A folding finger pushes full cans along a deck. Its hub turns on this upright pin, which stands on a moving plate. Heights count from the plate's top face.

- Plate: 12 mm thick, with an M12 thread through it. An M12 nut, 10.8 mm high, locks from below.
- Hub: two polymer bushes of 20.04 mm bore. With their flanges they reach from 3 to 106 mm, and the flanges are 30 mm across.
- An M8 screw with a 28 mm washer keeps the hub from lifting. The hub must still turn freely.
- Load: 360 N from the cans at 86 mm and 1700 N from the folding lever at 38.5 mm, both in the same direction.
- Splashed with water-based liquid, no grease.
- 80 a year.

Both loads bend the pin at its foot: 360 × 86 + 1700 × 38.5 = 96,000 N mm at the plate. A 32 mm collar, 3 mm thick, therefore bears on the plate. Its rim is too thin to take the tipping alone: 6200 N there, 5.5 mm outside the shaft, would bend it with 34,000 N mm over 47 mm³, or more than 700 MPa, even when spread over half the shaft's circumference. The pin therefore tips about the shaft's edge, 10 mm out, and pulls the 9.4 mm relief below the collar with 9600 N, or 138 MPa.

The shaft is 19.95 mm, which gives 0.09 mm of play in the bushes. Just above the collar it sees 90,000 N mm over 780 mm³, or 116 MPa. Stainless 304 yields at about 205 MPa and runs against polymer without grease or rust.

The collar also carries the hub's lower flange at 3 mm. The shaft ends at 106.5 mm, half a millimetre above the upper flange. The washer therefore clamps on the shaft and the hub stays free. The M8 thread in the top is 16 mm deep.

All of it is concentric, so the pin is turned from bar.

CAD program (CadQuery, mm):

```python
"""Finger pivot. z = 0 is the lower end of the M12 thread; the plate's top face lies at z = 25."""

import cadquery as cq

LEAD_IN = 0.5
FINGER_PIVOT, FINGER_PIVOT_BORE = [(12, 22, 1.75), (9.4, 3), (32, 3), (19.95, 103.5)], [(0, 109.5), (6.8, 6), (8, 16, 1.25)]


def height(steps, count=None):
    return sum(step[1] for step in steps[:count])


outside = FINGER_PIVOT
bore = FINGER_PIVOT_BORE
lead = LEAD_IN

thread_r, neck_r, plate_r, pin_r = [step[0] / 2 for step in outside]
thread_top, plate_bottom, plate_top, top = [height(outside, n) for n in (1, 2, 3, 4)]
thread_lead = 0.7 * outside[0][2]

drill_r, tap_r = bore[1][0] / 2, bore[2][0] / 2
drill_bottom, tap_bottom = height(bore, 1), height(bore, 2)

result = (
    cq.Workplane("XZ")
    .polyline([
        (0, 0),
        # M12 thread and its undercut
        (thread_r - thread_lead, 0),
        (thread_r, thread_lead),
        (thread_r, thread_top - thread_lead),
        (thread_r - thread_lead, thread_top),
        (neck_r, thread_top),
        (neck_r, plate_bottom),
        # plate
        (plate_r - lead, plate_bottom),
        (plate_r, plate_bottom + lead),
        (plate_r, plate_top - lead),
        (plate_r - lead, plate_top),
        # pin
        (pin_r, plate_top),
        (pin_r, top - lead),
        (pin_r - lead, top),
        # threaded bore, from the top down
        (tap_r + lead, top),
        (tap_r, top - lead),
        (tap_r, tap_bottom),
        (drill_r + lead, tap_bottom),
        (drill_r, tap_bottom - lead),
        (drill_r, drill_bottom),
        (0, drill_bottom),
    ])
    .close()
    .revolve(360, (0, 0, 0), (0, 1, 0))
)
```
